- One of a pair that joins a lifting arm to the boss it pivots on. The arm carries a walking user.
- Datum: the pivot's axis.
- Arm: flat oval tube, 55 mm high and 30 mm wide. It starts 15 mm behind the axis and runs straight away from it.
- Boss: 28 mm outside, 47.4 mm long, centred on the arm. It passes through both plates.
- The plates lie against the tube's two flat sides, 30 mm apart.
- Fixed cheeks stand 50 mm apart around the whole joint. A crossbeam lies 51 mm ahead of the axis.
- Worst load on one plate: about 7 kN at the boss, when one strap carries the whole 1,000 N.
- The arm turns through 59°.
- Quantity: 120 a year.

This is a flat link between a round boss and a flat tube side, so laser-cut plate does it without further forming. S355 at 4 mm welds well to both neighbours and keeps the pair 38 mm wide, well inside the 50 mm between the cheeks.

A 27.5 mm nose radius about the axis matches the tube's 55 mm height. The plate then turns inside the room in front and runs back flush with the tube. Beside the 28.1 mm boss hole, (55 − 28.1) × 4 = 108 mm² remains, so 7 kN gives 65 MPa against 355.

The plate reaches 78 mm behind the axis. The tube starts at 15 mm, which leaves 63 mm of overlap for welding. The hole's 0.1 mm of play lets the boss slide in and holds it in line meanwhile. The two rear corners are rounded to 3 mm.

CAD program (CadQuery, mm):

```python
"""Root plate."""

import cadquery as cq

ARM_H = 55
PLATE_T = 4
ROOT_PLATE_L = 78
ARM_BOSS_D = 28

r = ARM_H / 2

plate = (
    cq.Workplane("XY")
    .moveTo(0, r)
    .threePointArc((-r, 0), (0, -r))
    .lineTo(ROOT_PLATE_L, -r)
    .lineTo(ROOT_PLATE_L, r)
    .close()
    .extrude(PLATE_T)
    .edges("|Z and >X")
    .fillet(3)
    .faces(">Z")
    .workplane(origin=(0, 0, 0))
    .hole(2 * (ARM_BOSS_D / 2 + 0.05))
)

result = plate
```
